- Interrupts a light barrier, so that the controller can see whether a stepper motor has followed its orders.
- Shaft: 5 mm, 4.5 over its flat. It stands 9 mm out of the motor's rear face (the datum); the flat runs from 1.5 to 9 mm.
- Light barrier: fixed fork, 6 mm wide along the rim. Its slot is 5 mm wide, centred 13.5 mm from the shaft's axis. The prongs begin at 10.5 mm from the datum, the slot's floor lies at 18.5. The inner prong reaches in to 7 mm from the axis.
- Motion: up to 94 rpm, both ways; no load but its own weight.
- The motor has 1.8° steps; when it slips, it slips by 7.2°. Ten dosing steps turn it by 11.25°.
- Must come off the shaft for service.
- 1,000 a year, for indoor use.

One slot to ten dosing steps gives 360 / 11.25 = 32 slots. Their 64 edges lie 6.9° and 4.4° apart in turn, closer than the 7.2° of a slip, so every slip crosses an edge.

The fork has one prong inside the rim, so the piece is a cup: 26 mm across with a 1 mm wall. The inner prong's corners are 11.4 mm from the axis and clear the wall by 0.6 mm. The cup starts 1.5 mm behind the motor. Its web ends at 9 mm, 1.5 mm short of the prongs, and its rim at 15, 3.5 mm short of the slot's floor.

I turn it from aluminium 6061-T6, slot it from the open end and anodise it black. The slots are 1.5 mm wide and leave bars of about 0.95 mm. They are 4 mm deep, nearly all of the 4.5 mm that stand in the fork.

The 10 mm hub has an M2.5 set screw on the shaft's flat.

CAD program (CadQuery, mm):

```python
"""Encoder cup. z = 0 is the hub's free end, 1.5 mm behind the motor's rear face; z points away from the motor."""

import cadquery as cq

LEAD_IN = 0.3
EDGE_BREAK = 0.2
SHAFT_D = 5
CUP_D = 26
CUP_WALL = 1
CUP_HUB_D = 10
CUP_HUB_L = 6
CUP_WEB = 1.5
CUP_L = 13.5
CUP_SLOT_L = 4
ENCODER_COUNT = 32  # one slot to ten steps; its edges lie closer than the 7.2 degrees by which a stepper slips
ENCODER_SLOT_W = 1.5

HUB_BORE_R = SHAFT_D / 2 + 0.01
CUP = [
    (HUB_BORE_R, LEAD_IN),
    (HUB_BORE_R + LEAD_IN, 0),
    (CUP_HUB_D / 2 - EDGE_BREAK, 0),
    (CUP_HUB_D / 2, EDGE_BREAK),
    (CUP_HUB_D / 2, CUP_HUB_L),
    (CUP_D / 2 - EDGE_BREAK, CUP_HUB_L),
    (CUP_D / 2, CUP_HUB_L + EDGE_BREAK),
    (CUP_D / 2, CUP_L),
    (CUP_D / 2 - CUP_WALL, CUP_L),
    (CUP_D / 2 - CUP_WALL, CUP_HUB_L + CUP_WEB),
    (HUB_BORE_R, CUP_HUB_L + CUP_WEB),
]

cup = cq.Workplane("XZ").polyline(CUP).close().revolve(360, (0, 0), (0, 1))

slots = (
    cq.Workplane("XY", origin=(0, 0, CUP_L))
    .polarArray(CUP_D / 2, 0, 360, ENCODER_COUNT)
    .rect(4 * CUP_WALL, ENCODER_SLOT_W)
    .extrude(-CUP_SLOT_L)
)

screw_hole = (
    cq.Workplane("YZ", origin=(0, 0, CUP_HUB_L / 2))
    .circle(2.5 / 2)
    .extrude(-CUP_HUB_D / 2)
)

result = cup.cut(slots).cut(screw_hole)
```
